A meter's iron core hangs from a brass frame, inside a coil that swings round it. Two of these parts set the distance.

- Core flat and frame face are parallel, 3.5 mm apart.
- An M2 screw passes through each part, from the frame into the core. The two screws are 4.4 mm apart, along the coil's axis.
- At the end of its swing the coil comes within 2.6 mm of the plane through both screws.
- The coil clears the core by 0.32 mm, so the length must be accurate and the ends square.
- Must not draw magnetic flux from the core into the frame.
- 40,000 a year.

Steel would lead flux out of the core, so I use brass C360, which also turns and parts off cleanly. A plain turned sleeve is enough: facing and parting in one chucking give square ends and a repeatable 3.5 mm length, the only size that positions the core.

The bore is 2.2 mm, clear of the M2 screw. The outside is 4 mm, as wide a foot as the neighbours allow in a round sleeve. It leaves 0.4 mm between the two parts and 0.6 mm to the coil at the end of its swing. Each end then bears on π/4 × (4² - 2.2²) = 8.8 mm², and the pair together keeps the core from tilting.

The part in FreeCAD (millimetres):

```python
"""Core spacer."""

import FreeCAD as App
import Part
from FreeCAD import Vector

CORE_FLAT = 5
SPINE_Y = -8.5
SPACER_D = 4
M2_CLOSE = 2.2
SPACER_L = -SPINE_Y - CORE_FLAT

spacer = Part.makeCylinder(SPACER_D / 2, SPACER_L)
bore = Part.makeCylinder(M2_CLOSE / 2, SPACER_L + 2, Vector(0, 0, -1))

result = spacer.cut(bore)
Part.show(result)
```
